Hiding a shaker's drive and holding its electrics, this housing half is also where a person grips the 11.5 kg unit (113 N). In mm from the unit's centre at bench level (y forward, z up), feet at (±100,−112) and (±84,195) clamp it against base pads at z 20, through 12 mm sleeves; the upper half meets it at z 54.5, falling 2.3° forward, corners (±147,−160) and (±122,226), with bosses ending at z 82 for 3.9 mm screws at (±108,−76) and (±108,125). A 110x70 board with a buzzer sits at (0,168), z 29, on screws at ±50, ±30 from its centre; an inlet bracket sits at z 30.5 on screws at (52,−139) and (80,−139), behind a 49x42 opening at x 66, z 55; a rocker switch (cut-out 19.4x13, panel 2.5 at most) sits in the rear at x −89, z 50; two 1.8 mm leads follow x −56; 3,000 a year.

At 3,000 a year with this many bosses, injection-moulded ABS is the plain choice. Walls are 3 mm and lean outward from floor to seam, so the shell draws upward.

The upper half's bosses end high, so four 13 mm posts climb to z 82. They are cored from below by 8.5 mm wells, which keeps their walls thin and lets the screws in, and 1.2 mm webs tie them to the side walls.

A tongue 1.3 mm thick and 2.5 mm high locates the upper half. The foot holes are 13.5 mm, clear of the sleeves, and in a lift the floor round them bears up against the base pads.

The switch's barbs need 2.5 mm or less, so the wall is pocketed there to 2.4 mm from inside. The inlet opening is widest near the seam, to draw without a slide. Slotted posts grip the two leads, and nine 3 mm holes let out the buzzer's sound.

The model, in FreeCAD:

```python
"""Lower shell."""

import FreeCAD as App
import Part
from FreeCAD import Vector
import math


def sin(degrees):
    return math.sin(math.radians(degrees))


def both_sides(*points):
    return [(side * x, y) for x, y in points for side in (-1, 1)]


SEAM_PLAN = (147, -160, -14, 122, 226, 15, 3, 14)
FLOOR_PLAN = (130, -145, -13, 112, 215, 14, 2, 12)
WALL = 3
FLOOR_Z = 17
SEAM_Z = 54.5
SEAM = App.Placement(Vector(0, 0, SEAM_Z), App.Rotation(Vector(1, 0, 0), -2.3))  # falls toward the front
CHIN_Y, CHIN_ANGLE = 220, 40  # facet under the nose
LIP_IN = 1.7
LIP_H = 2.5
TOWERS, TOWER_Z = both_sides((108, -76), (108, 125)), 82  # shell screws
INLET_X, INLET_Y, INLET_W, INLET_Z, INLET_H = 66, -152, 49, 55, 42
SWITCH_X, SWITCH_Z, SWITCH_CUT = -89, 50, (19.4, 13)  # cut-out of a 21 x 15 rocker switch
SWITCH_WALL = 2.4
INLET_RIBS = [INLET_X + x for x in (-21, -7, 7, 21)]  # behind the window's sill
FEET = both_sides((100, -112), (84, 195))
SLEEVE = (6.4, 12, 10)
FORK_X, FORK_YS, FORK_SLOT, FORK_H = -56, (-110, -30, 45, 112), 1.8, 7  # hold the power leads on the floor, clear of the belt
PILOT_D = 2.3
DRIVE_BOARD_AT = (0, 168, 29)
DRIVE_BOARD_HOLES = both_sides((50, -30), (50, 30))
BUZZER = (-4, 22)
BRACKET_Z = 30.5
CHEEKS = [INLET_X + side * (INLET_W / 2 + 1.2) for side in (-1, 1)]
BRACKET_HOLES = both_sides((14, 13))
SOCKET_Z = 61
FLOOR_BOSSES = [(DRIVE_BOARD_AT[0] + x, DRIVE_BOARD_AT[1] + y, DRIVE_BOARD_AT[2]) for x, y in DRIVE_BOARD_HOLES] + [(INLET_X + x, INLET_Y + y, BRACKET_Z) for x, y in BRACKET_HOLES]
PAD_Z = FLOOR_Z + WALL


def on_circle(centre, radius, toward):
    return centre + (toward - centre).normalize() * radius


def arc_edge(centre, radius, start, end):
    """The short arc between two points of a circle."""
    return Part.Arc(start, on_circle(centre, radius, (start + end) * 0.5), end).toShape()


def corner_centre(circle, following, radius):
    """Centre of the round that touches two successive bowed edges from inside."""
    r1, r2 = circle.Radius - radius, following.Radius - radius
    along = following.Center - circle.Center
    distance = along.Length
    along = along * (1 / distance)
    a = (r1 ** 2 - r2 ** 2 + distance ** 2) / (2 * distance)
    return circle.Center + along * a + Vector(-along.y, along.x, 0) * math.sqrt(r1 ** 2 - a ** 2)


def outline(plan, inset=0):
    """Four bowed edges with round corners."""
    x0, y0, bow0, x1, y1, bow1, bow, radius = plan
    x, y = (x0 + x1) / 2 + bow, (y0 + y1) / 2
    points = [(-x0, y0), (0, y0 + bow0), (x0, y0), (x, y), (x1, y1), (0, y1 + bow1), (-x1, y1), (-x, y), (-x0, y0)]
    points = [Vector(px, py, 0) for px, py in points]
    circles = [Part.Arc(*points[n:n + 3]).toShape().Curve for n in (0, 2, 4, 6)]
    corners = [corner_centre(circles[n], circles[(n + 1) % 4], radius) for n in range(4)]
    edges = []
    for n in range(4):
        circle, following = circles[n], circles[(n + 1) % 4]
        start = on_circle(circle.Center, circle.Radius - inset, corners[n - 1])
        end = on_circle(circle.Center, circle.Radius - inset, corners[n])
        next_start = on_circle(following.Center, following.Radius - inset, corners[n])
        edges.append(arc_edge(circle.Center, circle.Radius - inset, start, end))
        edges.append(arc_edge(corners[n], radius - inset, end, next_start))
    return Part.Wire(edges)


def post(d, height, at, draft=1):
    """A drafted boss or core pin, d across at its free end; its root lies at height from there."""
    return Part.makeCone(d / 2, d / 2 + abs(height) * sin(draft), abs(height), Vector(*at), Vector(0, 0, math.copysign(1, height)))


def hole(radius, x, y, z):
    """A hole through a wall whose top is at z."""
    return Part.makeCylinder(radius, WALL, Vector(x, y, z - WALL))


def inlet_window():
    # widest at the seam, for draft in both shells
    x, low, high = INLET_W / 2, INLET_Z - INLET_H / 2, INLET_Z + INLET_H / 2
    points = [(-x, low), (x, low), (x + 0.4, SOCKET_Z), (x, high), (-x, high), (-x - 0.4, SOCKET_Z), (-x, low)]
    profile = Part.makePolygon([Vector(INLET_X + px, INLET_Y + 2, pz) for px, pz in points])
    window = Part.Face(profile).extrude(Vector(0, -27, 0))
    corners = [e for e in window.Edges if e.BoundBox.YLength > 26 and abs(e.CenterOfMass.z - SOCKET_Z) > 1]
    return window.makeFillet(3, corners)


def rib(x, y, length, width, tip, root, draft=0.8):
    """An upright wall centred on x, y that widens from its tip down to its root."""
    sections = []
    for z in (tip, root):
        grow = (tip - z) * math.tan(math.radians(draft))
        dx, dy = length / 2 + grow, width / 2 + grow
        corners = [(-dx, -dy), (dx, -dy), (dx, dy), (-dx, dy), (-dx, -dy)]
        sections.append(Part.makePolygon([Vector(x + cx, y + cy, z) for cx, cy in corners]))
    return Part.makeLoft(sections, True, True)


def inlet_ribs(xs, tip, root):
    """Upright walls from the shell back to the bracket."""
    return [rib(x, INLET_Y - 1 - 22 / 2, 1.5, 22, tip, root) for x in xs]


def lower_body(inset):
    """The lower shell as a solid; with an inset, the room inside it."""
    bottom = FLOOR_Z + inset
    floor = outline(FLOOR_PLAN, inset * 0.7).translated(Vector(0, 0, bottom))
    seam = outline(SEAM_PLAN, inset * 1.08).transformed(SEAM.toMatrix())
    body = Part.makeLoft([floor, seam], True, True)
    body = body.makeFillet(5 - inset, [e for e in body.Edges if abs(e.CenterOfMass.z - bottom) < 0.01])
    chin = App.Placement(Vector(0, CHIN_Y, FLOOR_Z), App.Rotation(Vector(1, 0, 0), CHIN_ANGLE))
    above = Part.makeBox(1000, 1000, 1000, Vector(-500, -500, inset))
    return body.common(above.transformed(chin.toMatrix()))


def rear_wall(body, x, z):
    """The plane that touches a shell's rear wall; its x runs up the wall."""
    line = Part.makeLine(Vector(x, -200, z), Vector(x, 0, z))
    hit = min(line.common(body).Vertexes, key=lambda v: v.Point.y)
    face = min(body.Faces, key=lambda f: f.distToShape(hit)[0])
    normal = face.normalAt(*face.Surface.parameter(hit.Point))
    if normal.y > 0:
        normal = normal * -1
    up = (Vector(0, 0, 1) - normal * normal.z).normalize()
    return App.Placement(hit.Point, App.Rotation(up, normal.cross(up), normal, "ZXY"))


def wells():
    """Of the shell screws."""
    return [post(8.5, FLOOR_Z - TOWER_Z, (x, y, TOWER_Z - WALL)) for x, y in TOWERS]


def make_lower_shell():
    ribs = inlet_ribs(CHEEKS, SOCKET_Z - 0.8, FLOOR_Z)
    ribs += inlet_ribs(INLET_RIBS, INLET_Z - INLET_H / 2 - 0.1, FLOOR_Z)
    for y in FORK_YS:
        for side in (-1, 1):
            ribs.append(rib(FORK_X + side * (FORK_SLOT + 4) / 2, y, 4, 1.4, PAD_Z + FORK_H, PAD_Z - 1))
    for x, y in TOWERS:
        ribs.append(rib(x + math.copysign(20, x), y, 40, 1.2, SEAM_Z - 8, FLOOR_Z, 0.7))
    ribs = ribs[0].multiFuse(ribs[1:]).common(lower_body(WALL / 2))

    body = lower_body(0)
    shell = body.cut(lower_body(WALL))
    lip, lip_room = [
        Part.Face(outline(SEAM_PLAN, inset).transformed(SEAM.toMatrix())).extrude(Vector(0, 0, LIP_H))
        for inset in (LIP_IN, WALL)
    ]
    shell = shell.fuse(lip.cut(lip_room)).fuse(ribs)

    posts = [post(13, PAD_Z - 1 - TOWER_Z, (x, y, TOWER_Z)) for x, y in TOWERS]
    posts += [post(6, PAD_Z - 1 - z, (x, y, z)) for x, y, z in FLOOR_BOSSES]
    shell = shell.multiFuse(posts).removeSplitter()

    cuts = [hole(2.2, x, y, TOWER_Z) for x, y in TOWERS]
    cuts += wells()
    cuts += [post(PILOT_D - 0.1, z - PAD_Z + 0.5, (x, y, PAD_Z - 0.5), 0.5) for x, y, z in FLOOR_BOSSES]
    cuts += [hole(SLEEVE[1] / 2 + 0.75, x, y, PAD_Z) for x, y in FEET]
    for column in (-1, 0, 1):  # sound holes
        for row in (-1, 0, 1):
            x = DRIVE_BOARD_AT[0] + BUZZER[0] + column * 2.5 * math.sqrt(3)
            y = DRIVE_BOARD_AT[1] + BUZZER[1] + row * 5 + (1.25 if column == 0 else -1.25)
            cuts.append(hole(1.5, x, y, PAD_Z))
    cuts.append(inlet_window())

    switch_seat = rear_wall(body, SWITCH_X, SWITCH_Z).toMatrix()
    length, width = SWITCH_CUT
    depth = 2 * WALL + 0.4
    cuts.append(Part.makeBox(length, width, depth, Vector(-length / 2, -width / 2, -depth / 2)).transformed(switch_seat))
    recess = Part.makePlane(24, 8, Vector(-1.5 - 24 / 2, -8 / 2, -SWITCH_WALL)).transformed(switch_seat)
    cuts.append(recess.extrude(Vector(0, 0, 5)))
    return shell.cut(cuts).removeSplitter()


result = make_lower_shell()
Part.show(result)
```
